Beside the smoked, see-through door of a laboratory instrument, a panel carries the door's dark look across the rest of the front and forms the jamb that the door closes against. With x from the instrument's middle, y rearward and z up, it lies in a cover's rebate 2 mm deep (y = -10 to -8), z = 49.8 to 152.2, from the cover's left end at x = -9 to its right end at 172.5, on a ledge 8 mm wide; at the left end the cover is cut away as far as x = -6, back to y = 1, and this gap must not show open. The door ends at x = -10, and its handle overlaps the panel as far as x = 1 and lands on its face each time someone pushes the door shut; 4,000 a year are wanted.

The part has to match a smoked door and take the handle's knocks, so I choose smoked polycarbonate. Flat sheet would fill the rebate, but the gap needs a wall that turns back from the face, and a second glued strip would show a seam. At 4,000 a year a simple open-and-shut mould gives both in one piece. The face is 2 mm thick, to lie flush, and 102 mm high, which leaves 0.2 mm above and below. The jamb is 2 mm thick, stands 1 mm clear of the cover and of the door, and reaches back to y = 1. It also stiffens the left edge, just where the handle lands. The face's edges carry 1 degree of draft.

The part in FreeCAD (millimetres):

```python
"""Dark band."""

import math

import FreeCAD as App
import Part
from FreeCAD import Vector

CASE_X = 172.5
DRAFT = 1
FACE_Y = -10
FACE_RIM = 1
BAND_LOW = 50
BAND_TOP = 152
JAMB_X = -9


def pad(start, end, x0, x1, z0, z1, draft=0):
    """A rectangle in x and z, extruded from start to end along y. It narrows by the draft on its way."""
    inset = abs(end - start) * math.tan(math.radians(draft))
    wide = (x0, x1, z0, z1)
    narrow = (x0 + inset, x1 - inset, z0 + inset, z1 - inset)
    low, high = (wide, narrow) if start < end else (narrow, wide)
    return Part.makeWedge(
        low[0], min(start, end), low[2], high[2], high[0],
        low[1], max(start, end), low[3], high[3], high[1],
    )


band = pad(FACE_Y + 2, FACE_Y, JAMB_X, CASE_X - 0.2, BAND_LOW, BAND_TOP, DRAFT)
jamb = pad(FACE_Y + 2, FACE_RIM, JAMB_X, JAMB_X + 2, BAND_LOW, BAND_TOP, DRAFT)  # the door's jamb

result = band.fuse(jamb).removeSplitter()
Part.show(result)
```
